The fixed seat of a normally closed control valve must pass 100 sccm of silane into vacuum from any inlet pressure between 2 and 8 bar absolute, and survive 64 bar. It screws into an M4 x 0.5 hole, 7.2 mm deep, in the floor of the valve chamber, over a recess 6.5 mm wide and 0.75 mm deep with an O-ring of 4 x 1 mm; gas enters through a 1.5 mm hole in that floor, 5.5 mm from the axis, which must stay open. The seat lies 2.8 mm above the floor, where a rubber pad 3.5 mm wide, flush in an 8 mm plunger face, presses on it with 1.1 N and lifts by at most 0.2 mm; 4,000 are needed a year.

The lowest pressure sets the hole. Choked, 0.1 mm passes about 78 sccm per bar absolute, so 78 × 2 × 0.8 = 125 sccm; 0.09 mm would pass 101 and leave no margin. A larger hole makes control at 8 bar harder, where 0.1 mm already works at 0.005 mm of lift.

Round the hole is a ground land of 0.25 mm, then a shallow cone out to 2.6 mm. On the land alone, 1.1 N would press with 27 MPa; the cone lets the pad spread the load. The seat stands 0.6 mm above the hexagon, so gas can get under the plunger's face.

The piece is turned from 316L hexagon bar, 8 mm across flats. That covers the O-ring's recess, while the corners, at 4.62 mm radius, stay clear of the gas hole at 4.75. A 1.5 mm bore from below leaves just 0.7 mm for the fine hole, which is eroded. A relief behind the O-ring land lets the thread run out, and the hexagon seats flat.

CAD program (CadQuery, mm):

```python
"""Orifice."""

import math

import cadquery as cq

ORIFICE_D, LAND_D, NOZZLE_D, CROWN = 0.1, 0.25, 2.6, 0.2  # shut, the pad spreads 0.9 wide on the crown, at 1.7 MPa
ORIFICE_M = 4
ORIFICE_L = 6.2
ORIFICE_BORE = 1.5
ORIFICE_AF, ORIFICE_HEAD, ORIFICE_H = 8, 2.2, 2.8
ORIFICE_LAND, ORIFICE_NECK_D, ORIFICE_RELIEF, JET_L = 0.55, 3.3, 1.55, 0.7


def turned(points):
    """Revolves a contour of (diameter, z), closed along the axis."""
    section = [(0, points[0][1]), *[(d / 2, z) for d, z in points], (0, points[-1][1])]
    return cq.Workplane("XZ").polyline(section).close().revolve(360, (0, 0), (0, 1))


def hexagon(af, z0, z1):
    return (
        cq.Workplane("XY", origin=(0, 0, z0))
        .polygon(6, af / math.cos(math.radians(30)))
        .extrude(z1 - z0)
    )


ORIFICE_TOP = [(LAND_D, ORIFICE_H), (NOZZLE_D, ORIFICE_H - CROWN), (NOZZLE_D, ORIFICE_HEAD)]

orifice = (
    hexagon(ORIFICE_AF, 0, ORIFICE_HEAD)
    .union(turned(ORIFICE_TOP))
    .faces("<Z").workplane().circle(ORIFICE_M / 2).extrude(ORIFICE_LAND)
    .faces("<Z").workplane().circle(ORIFICE_NECK_D / 2).extrude(ORIFICE_RELIEF - ORIFICE_LAND)
    .faces("<Z").workplane().circle(ORIFICE_M / 2).extrude(ORIFICE_L - ORIFICE_RELIEF)
    .faces("<Z").edges().chamfer(0.35)
    .faces("<Z").workplane().hole(ORIFICE_BORE, ORIFICE_L + ORIFICE_H - JET_L)
    .faces("<Z").workplane().hole(ORIFICE_D)
)

result = orifice
```
